A pneumatic tool changer doesn't fit straight onto a robot's flange; this part joins the two. Angles count from the flange's dowel.
- Flange: 63 mm pilot recess, 8 mm deep; six M8 on a 100 mm circle from 30°; an 8 mm dowel at radius 50 mm, standing out 12 mm.
- Changer: body 156 mm across, with a 63 mm spigot 5 mm high. Eight M6 × 45 screws, of which 33 mm lie in the changer, on a 132 mm circle from 22.5°. An 8 mm dowel at radius 50 mm and 180° stands out 12 mm; its distance from the spigot scatters by ±0.07 mm.
- Modules on the changer's side hang down past the joint from a radius of 84 mm.
- Peaks: 270 N m of twist, 600 N m of tilt.
- The part's mass counts against the robot's payload.
- 1,500 a year.

Everything centres on one axis, so this is a lathe part: a disc of 156 mm with a spigot below and a recess above. In 6061-T6 it weighs about 1 kg; steel would take 3 kg from the payload.

The flange screws set the thickness. An M8 head needs 8 mm and is sunk 9, so that the changer lies flat. With 11 mm left under it for clamping, the disc is 20 mm thick. The changer's M6 screws then find 12 mm of thread, twice their diameter.

Spigot and recess do the centring. The flange's dowel enters a reamed hole. The changer's enters a slot, 8.02 mm wide and 10 mm long, that points at the centre: it fixes the angle and leaves 1 mm each way for the scatter.

Friction carries the twist: eight screws at 12 kN and 0.12 hold 8 × 12 × 0.12 × 66 = 760 N m, against 270.

The part in build123d (millimetres):

```python
"""Changer adapter."""

import math
from functools import cache
from typing import NamedTuple
from build123d import *

class Bore(NamedTuple):
    """A drilled hole. place: its mouth, z out of the metal. thread: the tapped depth."""
    place: Location
    d: float
    depth: float
    thread: float = 0
    pitch: float = 0
    flat: bool = False
    reamed: bool = False


class Pad(NamedTuple):
    """A rectangular milled face. place: the middle of its floor. rim: only so wide a border is metal."""
    place: Location
    length: float
    width: float
    height: float
    rim: float = 0
    corner: float = 10.5


class Slot(NamedTuple):
    """A milled slot whose flanks guide a dowel. place: its mouth, z out of the metal, x along it."""
    place: Location
    length: float
    width: float
    depth: float


class Screws(NamedTuple):
    """A set of ISO 4762 screws of class 12.9, with thread locker. seats: under each head, in its link's frame. grip: from there to the thread."""
    body: str
    link: Location
    d: float
    length: float
    grip: float
    seats: list

    def through(self, sink=0):
        sinks = [Bore(s * Pos(0, 0, sink), HEAD[self.d] + 2, sink, flat=True) for s in self.seats if sink]
        return sinks + [Bore(s, CLEARANCE[self.d], self.grip + 1) for s in self.seats]

    def tapped(self, thread=0):
        return [tapped(s * Pos(0, 0, -self.grip), self.d, thread or self.length - self.grip + 2 * PITCH[self.d]) for s in self.seats]


PITCH = {3: 0.5, 4: 0.7, 5: 0.8, 6: 1, 8: 1.25, 10: 1.5, 12: 1.75, 16: 2}  # ISO 261, coarse
HEAD = {3: 5.5, 4: 7, 5: 8.5, 6: 10, 8: 13, 10: 16, 12: 18, 16: 24}  # ISO 4762
CLEARANCE = {3: 3.4, 4: 4.5, 5: 5.5, 6: 6.6, 8: 9, 10: 11, 12: 13.5, 16: 17.5}  # ISO 273, medium
UP, DOWN = Location(), Rot(180, 0, 0)
FRONT = Plane.YZ.location


def polar(radius, angle):
    return radius * math.cos(math.radians(angle)), radius * math.sin(math.radians(angle))


def ring_of(place, circle, count, start=0, step=None):
    return [place * Pos(*polar(circle / 2, start + k * (step or 360 / count))) for k in range(count)]


def tapped(place, d, thread, pitch=0, depth=0):
    pitch = pitch or PITCH[d]
    return Bore(place, d, depth or thread + 3 * pitch, thread, pitch)


def dowel_slot(place, centre, d=8):
    """For a dowel that only clocks its joint: it points at the pilot or dowel that centres it, and takes up the scatter of their distance."""
    x, y, _ = (place.inverse() * centre).position
    return Slot(place * Rot(0, 0, math.degrees(math.atan2(y, x))), d + 2 * DOWEL_FLOAT, d + DOWEL_PLAY, DOWEL_LENGTH / 2 + 1)


def corners(x0, x1, y0, y1, r):
    return [(x0 + r, y0 + r, r), (x1 - r, y0 + r, r), (x1 - r, y1 - r, r), (x0 + r, y1 - r, r)]


SHOULDER_X, SHOULDER_Z = 175, 495
ARM_LENGTH, ELBOW_RISE, FOREARM_LENGTH, FLANGE_X = 900, 175, 960, 135
POSE = (128, 6, 12, -57.5, 66.5, 140)
SHOULDER = Pos(SHOULDER_X, 0, SHOULDER_Z)
ARM = SHOULDER * Rot(0, POSE[1], 0)
ARM_HEAD = Pos(0, 0, ARM_LENGTH)
ELBOW = ARM * ARM_HEAD * Rot(0, POSE[2], 0) * Pos(0, 0, ELBOW_RISE)
FOREARM = ELBOW * Rot(POSE[3], 0, 0)
WRIST = FOREARM * Pos(FOREARM_LENGTH, 0, 0)
TILT = WRIST * Rot(0, POSE[4], 0)
SPINDLE = TILT * FRONT * Rot(0, 0, POSE[5] - 90)
TOOL = SPINDLE * Pos(0, 0, FLANGE_X)
LEAD_IN = 0.8
DOWEL_LENGTH = 24
DOWEL_PLAY, DOWEL_FLOAT = 0.02, 1  # in a slip hole or across a slot; each way along a slot
FLANGE_PILOT = 63
FLANGE_CIRCLE = 100
CHANGER_D = 156
CHANGER_CIRCLE = 140
MASTER_Z = 20
MASTER_DOWEL = Pos(-FLANGE_CIRCLE / 2, 0, MASTER_Z)  # pressed into the changer, whose hole is 8 H7 to ISO 9409-1
FLANGE_SCREWS = Screws("tool", TOOL, 8, 25, 11, ring_of(Pos(0, 0, 11), FLANGE_CIRCLE, 6, 30))
MASTER_SCREWS = Screws("tool", TOOL, 6, 45, 33, ring_of(Pos(0, 0, MASTER_Z + 33), CHANGER_CIRCLE - 8, 8, 22.5))


def belt(circles, inset=0):
    """The outline that a belt takes round circles (x, y, radius), anticlockwise; a negative radius presses it in."""
    rings, runs = [(Vector(x, y), r - inset) for x, y, r in circles], []
    for (a, ra), (b, rb) in zip(rings, rings[1:] + rings[:1]):
        out = (b - a).normalized().rotate(Axis.Z, -math.degrees(math.acos((ra - rb) / (b - a).length)))
        runs.append((a + out * ra, b + out * rb))
    with BuildSketch() as shape:
        with BuildLine():
            for (start, end), (following, _) in zip(runs, runs[1:] + runs[:1]):
                Line(start, end)
                if (following - end).length > 1e-6:
                    TangentArc(end, following, tangent=end - start)
        make_face()
    return shape.sketch


def outline(points):
    """A polygon; a third number rounds that corner."""
    with BuildSketch() as shape:
        with BuildLine():
            Polyline(*[p[:2] for p in points], close=True)
        make_face()
        for x, y, r in (p for p in points if len(p) > 2):
            fillet(shape.vertices().sort_by_distance((x, y, 0))[0], r)
    return shape.sketch


def spun(points):
    """The solid that an outline (radius, z, round) sweeps about z."""
    with BuildPart() as solid:
        revolve(Plane.XZ * outline(points), Axis.Z)
    return solid.part


def chamfered(profile):
    """A lathe profile (diameter, z, chamfer) as plain (radius, z) points."""
    points, out = [Vector(p[0] / 2, p[1]) for p in profile], []
    for k, (p, row) in enumerate(zip(points, profile)):
        out += [p + (points[(k + way) % len(points)] - p).normalized() * row[2] for way in (-1, 1)] if len(row) > 2 else [p]
    return [(p.X, p.Y) for p in out]


def turned(profile):
    return spun(chamfered(profile))


def prism(shape, z0, z1):
    with BuildPart() as solid:
        extrude(Pos(0, 0, z0) * shape, z1 - z0, dir=(0, 0, 1))
    return solid.part


def tap_drill(hole):
    return round(hole.d - hole.pitch + 0.01, 1)


@cache
def drill_shape(d, depth, thread, core, flat):
    steps = [(d, -thread), (core, -thread)] if thread else []
    return turned([(0, 0), (d, 0), *steps, (core, -depth), (0, -depth - (0 if flat else 0.3 * core))])


def drill(holes):
    add([h.place * drill_shape(h.d, h.depth, h.thread, tap_drill(h) if h.thread else h.d, h.flat) for h in holes], mode=Mode.SUBTRACT)


def mill(cuts):
    for cut in cuts:
        if isinstance(cut, Pad):
            shape = prism(belt(corners(-cut.length / 2, cut.length / 2, -cut.width / 2, cut.width / 2, cut.corner)), 0, cut.height)
        elif isinstance(cut, Slot):
            shape = prism(belt([(s * (cut.length - cut.width) / 2, 0, cut.width / 2) for s in (-1, 1)]), -cut.depth, 0)
        else:
            mouth = [(cut.d, cut.height - LEAD_IN), (cut.d + 2 * LEAD_IN, cut.height)] if cut.fit else [(cut.d, cut.height)]
            shape = turned([(cut.inner, 0), (cut.d, 0), *mouth, (cut.inner, cut.height)])
        add(cut.place * shape, mode=Mode.SUBTRACT)


ADAPTER = [(0, -6), (FLANGE_PILOT - 0.04, -6, 0.8), (FLANGE_PILOT - 0.04, 0), (CHANGER_D, 0, 1), (CHANGER_D, MASTER_Z, 1), (FLANGE_PILOT, MASTER_Z, 0.8), (FLANGE_PILOT, MASTER_Z - 6), (0, MASTER_Z - 6)]
ADAPTER_HOLES = [*FLANGE_SCREWS.through(9), *MASTER_SCREWS.tapped(), Bore(Pos(FLANGE_CIRCLE / 2, 0) * DOWN, 8.02, 13, reamed=True)]
ADAPTER_SLOTS = [dowel_slot(MASTER_DOWEL, UP)]

with BuildPart() as adapter:
    revolve(Plane.XZ * outline(chamfered(ADAPTER)), Axis.Z)
    mill(ADAPTER_SLOTS)
    drill(ADAPTER_HOLES)

result = adapter.part
```
